Background: a 50 g recording camera rides on a small plate above a quadcopter's deck, isolated from rotor shake by rubber.

Requirements, in mm from the midpoint between the two dampers, y to the tail:
- Dampers at y = ±9 on the centre line. Each has an 8.8 neck and a groove 1.3 wide, to be held without play. Its body under the plate is 11.5 across, and so is its flange, which stands 2 high on top of the plate. The plate's underside then lies 4 above the deck.
- Deck screw heads, 5.7 across and 1.65 high, at (±17, 22) and (±15.5, −28.5). The rear pair may act as roll stops; stay clear of the front pair.
- The battery begins behind y = 40.
- The camera is tied down with straps up to 12 wide, at two places along its length.
- Heavier cameras use four 6 mm damping balls on 21 × 28.5 about the datum.

Make 5,000 a year, as light as practical.

A 1.5 mm sheet suits the damper grooves: it is 0.2 mm thicker than they are wide, so the rubber pinches it and nothing buzzes. I route it from phenolic laminate.

One long window, 8.5 × 26.5 mm, seats both dampers. Each 8.8 mm neck is squeezed by the window's two sides and one end, which fixes it at y = ±9, and a single cut makes both seats.

The plate runs from y = −20.5, 5 mm short of the front screw heads, to about 35.5, short of the battery. It is 34.5 mm wide, so its edges reach over the rear heads. The gap there is 4 − 1.65 = 2.35 mm, and the plate can roll about 7.5 degrees before it lands on them.

Two pairs of slots, 14 × 2 mm, take 12 mm straps at the middle and the rear. The rear strap passes under the plate. The middle one cannot, as the dampers leave only 18 − 11.5 = 6.5 mm between them there: lay it across the top of the plate, over the dampers' flanges and under the camera, then down through its slots and up round the plate's edges. Four 6 mm holes take the damping balls. A second window at the rear saves weight.

The part in FreeCAD (millimetres):

```python
"""Camera plate."""

import math

import FreeCAD as App
import Part
from FreeCAD import Vector

PLATE_T = 1.5
CORNER_R = 1.2
TIE_SLOT_W = 2
HOURGLASS_BULGE = 9  # from the origin to each damper's axis
DAMPER_SEAT_D = 8.5  # width of the long window, which squeezes the dampers' necks
CAMERA_CORNERS = [(17.25, -20.5, 2), (17.25, 33, 3), (0, 35.7, 20)]
CAMERA_WINDOWS = [(0, 0, DAMPER_SEAT_D, 2 * HOURGLASS_BULGE + DAMPER_SEAT_D), (0, 25.3, 8.5, 13)]
CAMERA_SLOTS, CAMERA_SLOT_L = [(10.5, 0), (8.5, 25.5)], 14
BALL_PITCH, BALL_HOLE_D = (21, 28.5), 6  # spare holes in plate and deck, for the buyer's 6 mm damping balls under a heavier camera


def rounded_face(corners):
    """A polygon face with rounded corners (x, y, radius)."""
    points = [Vector(x, y, 0) for x, y, _ in corners]
    arcs = []
    for i, (x, y, r) in enumerate(corners):
        p = points[i]
        before = (points[i - 1] - p).normalize()
        after = (points[(i + 1) % len(points)] - p).normalize()
        half_angle = before.getAngle(after) / 2
        tangent = r / math.tan(half_angle)
        middle = (before + after).normalize() * (r / math.sin(half_angle) - r)
        arcs.append((p + before * tangent, p + middle, p + after * tangent))
    edges = []
    for i, (start, middle, end) in enumerate(arcs):
        edges.append(Part.LineSegment(arcs[i - 1][2], start).toShape())
        edges.append(Part.Arc(start, middle, end).toShape())
    return Part.Face(Part.Wire(edges))


def outline(half):
    """A face that is symmetric about Y, from the corners (x, y, radius) of its right half, front to rear."""
    return rounded_face(half + [(-x, y, r) for x, y, r in reversed(half) if x])


def window(x, y, width, length):
    """A rectangular face with rounded corners, centred on (x, y)."""
    w, h = width / 2, length / 2
    return rounded_face([(x + i * w, y + j * h, CORNER_R) for i, j in ((-1, -1), (1, -1), (1, 1), (-1, 1))])


def slot(x, y, length, width):
    """A slot face along Y, centred on (x, y)."""
    r = width / 2
    h = length / 2 - r
    a, b = Vector(x + r, y - h, 0), Vector(x + r, y + h, 0)
    c, d = Vector(x - r, y + h, 0), Vector(x - r, y - h, 0)
    return Part.Face(Part.Wire([
        Part.LineSegment(a, b).toShape(),
        Part.Arc(b, Vector(x, y + h + r, 0), c).toShape(),
        Part.LineSegment(c, d).toShape(),
        Part.Arc(d, Vector(x, y - h - r, 0), a).toShape(),
    ]))


up = Vector(0, 0, PLATE_T)
plate = outline(CAMERA_CORNERS).extrude(up)
for x, y, width, length in CAMERA_WINDOWS:
    plate = plate.cut(window(x, y, width, length).extrude(up))
for side in (-1, 1):
    for x, y in CAMERA_SLOTS:
        plate = plate.cut(slot(side * x, y, CAMERA_SLOT_L, TIE_SLOT_W).extrude(up))
for i in (-1, 1):
    for j in (-1, 1):
        centre = Vector(i * BALL_PITCH[0] / 2, j * BALL_PITCH[1] / 2, 0)
        plate = plate.cut(Part.makeCylinder(BALL_HOLE_D / 2, PLATE_T, centre))

result = plate
Part.show(result)
```
